Under the fuselage of a survey aircraft, a removable fairing closes the camera bay and lets the motor's cooling air out behind the camera. Positions are in mm forward of the wing root's leading edge and above the boom's axis: the fairing fills the opening from -376 to 59 with its upper edge at -21, falling to -48 over the rearmost 27 mm, and lies in a rebate 1.35 mm deep that is 0.4 mm larger all round, the fuselage's keel lies at -58 at the rear end and -68 at the front, and screws go into M3 inserts at -290 and -120 on both sides, 4 mm below the edge, and 4.5 mm from each end of the keel; the camera's 60 mm lens looks down at -165, ends at -103 and may drop 8.6 mm in a hard landing, behind a glass window of 66 x 3 mm. The air comes in through 735 mm² of inlets, the aircraft stands in wet grass, and the yearly need is 30.

The lens decides the depth. Its end can drop to about -112, so the glass has its upper face at -112.5 and the keel bulges to about -121 below it.

A shape like this, 435 mm long and curved both ways, is printed in PA12 along the diagonal of the powder bed, then filled and painted. The wall is 1.2 mm.

Round the window the wall is solid and flat. A 60 mm port leaves a ledge on which the glass rests by 3 mm all round. The seat is 68 mm wide, which leaves 1 mm round the glass for adhesive.

Five slots of 50 x 7 mm behind the camera give about 1,700 mm² of outlet, more than twice the inlets, so the fairing does not choke the flow. Two 3 mm holes behind the window drain the low points.

The part in CadQuery (millimetres):

```python
"""Belly fairing."""

import math
import cadquery as cq

POD_ROWS = [  # x, half width, bottom, top, fullness (2 is an ellipse), height of the widest line
    (-597, 12.5, -12.5, 12.5, 2, 0), (-537, 25, -25, 24, 2.1, 0), (-490, 38, -37, 35, 2.3, 0), (-443, 51, -47, 44, 2.5, 0),
    (-400, 60, -53, 51, 2.7, 0), (-370, 65, -60, 55, 2.8, 0), (-338, 70, -81, 58, 2.9, 0), (-300, 73, -101, 60, 3, 0),
    (-240, 75, -116, 62, 3.2, 0), (-160, 75, -121, 63, 3.2, 0), (-80, 75, -117, 64, 3.2, 0), (-20, 75, -106, 64, 3.2, 0),
    (17, 74.5, -91, 64, 3.2, 0), (42, 74, -76, 64, 3.2, 0), (66, 73.5, -66, 64, 3.2, 0), (90, 73, -63, 64, 3.2, 0),
    (200, 70, -63, 64, 3.2, 0), (245, 66, -60, 62, 3, 0), (290, 57, -54, 58, 2.7, 2), (325, 45, -44, 50, 2.4, 5),
    (343, 34, -32, 42, 2.1, 8), (351, 26, -18, 37, 2, 10)]
CONE_TIP, NOSE = POD_ROWS[0][0], POD_ROWS[-1][0]
WALL = 1.2
BELLY_X, BELLY_Z, BELLY_RAKE = (-376, 59), -21, 27
BELLY_SCREWS = (-290, -120)  # x of those in the sides
OUTLETS, OUTLET = (-344, -330, -316, -302, -288), (50, 7)  # x and size of the cooling outlets under the belly
DRAIN_D, DRAINS = 3, (-236, -204)  # x of the low points, level and parked
BELLY_NEST = 40  # turn about Y that lays the long shell along the diagonal of the printer's room
CAMERA_X = -165
WINDOW_D, WINDOW_T, WINDOW_Z, PORT_D = 66, 3, -115.5, 60


def across(place):
    """The same place on the other side, for a piece that is symmetric about its own XZ plane, or for its mirrored twin."""
    return cq.Plane(*(cq.Vector(v.x, -v.y, v.z) for v in (place.origin, place.xDir, place.zDir)))


def both(*places):
    """These places on the left side, then on the right."""
    return [*places, *map(across, places)]


def peg(d, z0, z1, place):
    return cq.Workplane(place).workplane(offset=z0).circle(d / 2).extrude(z1 - z0)


def pod_curve(x):
    """Half width, bottom, top, fullness and widest line at x, on curves that never overshoot the rows."""
    xs = [row[0] for row in POD_ROWS]
    k = min(max(sum(x0 <= x for x0 in xs) - 1, 0), len(xs) - 2)
    step = xs[k + 1] - xs[k]
    t, values = (x - xs[k]) / step, []
    for column in list(zip(*POD_ROWS))[1:]:
        rates = [(b - a) / (x1 - x0) for a, b, x0, x1 in zip(column, column[1:], xs, xs[1:])]
        slopes = [rates[0], *(2 * p * q / (p + q) if p * q > 0 else 0 for p, q in zip(rates, rates[1:])), rates[-1]]
        values.append((1 - t) ** 2 * ((1 + 2 * t) * column[k] + t * step * slopes[k]) + t * t * ((3 - 2 * t) * column[k + 1] + (t - 1) * step * slopes[k + 1]))
    return values


def pod_point(x, angle, depth=0):
    """The point that lies depth under the skin, at an angle round the section: 0 is the left side, 90 the top."""
    here, ahead, behind = pod_curve(x), pod_curve(x + 1), pod_curve(x - 1)
    half, bottom, top = (here[k] + sign * depth * math.hypot(1, (ahead[k] - behind[k]) / 2) for k, sign in enumerate((-1, 1, -1)))
    full, mid = here[3:]
    c, s = math.cos(math.radians(angle)), math.sin(math.radians(angle))
    r = (abs(c / half) ** full + abs(s / ((top if s > 0 else bottom) - mid)) ** full) ** (-1 / full)
    return cq.Vector(x, r * c, mid + r * s)


def pod_angle(x, z):
    """The angle at which the left side passes that height."""
    low, high = -90, 90
    for _ in range(20):
        middle = (low + high) / 2
        low, high = (middle, high) if pod_point(x, middle).z < z else (low, middle)
    return low


def on_pod(x, angle):
    """A place on the skin, with Z outward and X forward."""
    along, around = pod_point(x + 1, angle) - pod_point(x - 1, angle), pod_point(x, angle + 1) - pod_point(x, angle - 1)
    return cq.Plane(pod_point(x, angle), along, around.cross(along))


def pod_section(x, depth=0):
    """The outline across X: a left and a right curve that meet level at the keel and the crown."""
    points, step = [pod_point(x, -90 + 180 * k / 16, depth) for k in range(17)], math.pi / 16
    ends = [cq.Vector(0, step * (pod_curve(x)[4] - p.z), 0) for p in (points[0], points[-1])]
    left = cq.Edge.makeSpline(points, tangents=ends, parameters=list(range(17)), scale=False)
    return cq.Wire.assembleEdges([left, left.mirror("XZ")])


def pod_body(rear, front, depth=0):
    """All that lies deeper than this under the skin, between two stations."""
    step = 16
    stations = [x for x in range(CONE_TIP, NOSE, step) if rear + step / 2 < x < front - step / 2]
    return cq.Workplane(obj=cq.Solid.makeLoft([pod_section(x, depth) for x in (rear, *stations, front)]))


def belly_zone():
    rear, front = BELLY_X
    return (
        cq.Workplane("XZ")
        .polyline([(front, BELLY_Z), (rear + BELLY_RAKE, BELLY_Z), (rear, BELLY_Z - BELLY_RAKE), (rear, -150), (front, -150)])
        .close()
        .extrude(100, both=True)
    )


# M3 button heads in heat-set inserts
COVER_SCREWS = both(*(on_pod(x, pod_angle(x, BELLY_Z - 4)) for x in BELLY_SCREWS)) + [on_pod(BELLY_X[0] + 4.5, -90), on_pod(BELLY_X[1] - 4.5, -90)]
SCREW_SEAT = -0.2

window, length = cq.Plane((CAMERA_X, 0, WINDOW_Z)), (BELLY_X[0] - 60, BELLY_X[1] + 60)
belly = pod_body(*length).intersect(belly_zone())
belly = belly.cut(pod_body(*length, WALL).cut(peg(WINDOW_D + 5, -10, WINDOW_T, window)))
belly = belly.cut(peg(PORT_D, -10, 1, window).union(peg(WINDOW_D + 2, 0, 5, window)))  # camera port
belly = belly.cut(
    cq.Workplane("XY", origin=(0, 0, -60))
    .pushPoints([(x, 0) for x in OUTLETS])
    .slot2D(*OUTLET, 90)
    .extrude(-60)
)
for place in COVER_SCREWS:
    belly = belly.cut(peg(3.4, -4, 1, place).union(peg(6.2, SCREW_SEAT, 2, place)))
for x in DRAINS:
    belly = belly.cut(peg(DRAIN_D, -3, 5, cq.Plane(pod_point(x, -90))))

result = belly.rotate((0, 0, 0), (0, 1, 0), BELLY_NEST)
```
